- Purpose: gives one M6 carrier screw a firm thread on top of a gripper's thin main plate.
- The plate is 2 mm stainless sheet with a 9 mm hole for this part. Datum: the plate's upper face, on the hole's axis.
- The carrier is flat and rests on the part's top. Its M6 screw comes from above.
- A screw head 8 mm across and 2.4 mm high sits on the plate 11.5 mm from the axis. The carrier must clear it.
- Load: 25 N down from the carrier, and a share of the gripper's 0.76 kg when it is lifted, 60 times a minute.
- Washed often, above open food, so no gap may trap dirt.
- Four per gripper, 1,200 a year.

A 2 mm sheet holds only two turns of an M6 thread, so the thread needs a longer body. I turn it from 304 bar, which welds to the stainless plate without a filler of another alloy.

The body is 12 mm across and 5.5 mm high, which lifts the carrier 3.1 mm clear of the nearby screw head. An 8.8 mm spigot, 2 mm long, centres it in the 9 mm hole and ends flush with the underside, where it must be welded all round too, since the 0.1 mm gap round the spigot would otherwise stay open above the food. The thread runs right through, 7.5 mm in all.

A lip 0.7 mm wide round the foot gives the torch metal to melt, so the joint closes all round. At 6.7 mm radius it still clears the screw head by 0.8 mm. The hole is only drilled on the lathe and is tapped after welding, since the heat would distort a finished thread.

The part in OpenSCAD (millimetres):

```openscad
// Boss.

$fn = 96;

M6 = 6;
LEAD_IN = 0.3;
TOP_T = 2;
BOSS_D = 12;
BOSS_H = 5.5;
BOSS_EDGE = 0.3;
BOSS_LIP = 0.7;
BOSS_LIP_LAND = 0.2;
BOSS_SPIGOT_D = 8.8;

r = BOSS_D / 2;
lip = BOSS_D / 2 + BOSS_LIP;
spigot = BOSS_SPIGOT_D / 2;
eps = 0.01;

module body() {
    rotate_extrude()
        polygon([
            [0, -TOP_T],
            [spigot, -TOP_T],
            [spigot, 0],
            [lip, 0],
            [lip, BOSS_LIP_LAND],
            [r, BOSS_LIP_LAND + BOSS_LIP],
            [r, BOSS_H - BOSS_EDGE],
            [r - BOSS_EDGE, BOSS_H],
            [0, BOSS_H]
        ]);
}

module countersunk_hole() {
    translate([0, 0, -TOP_T - eps])
        cylinder(h = TOP_T + BOSS_H + 2 * eps, r = M6 / 2);
    translate([0, 0, BOSS_H - LEAD_IN - eps])
        cylinder(h = LEAD_IN + 2 * eps, r1 = M6 / 2 - eps, r2 = M6 / 2 + LEAD_IN + eps);
}

difference() {
    body();
    countersunk_hole();
}
```
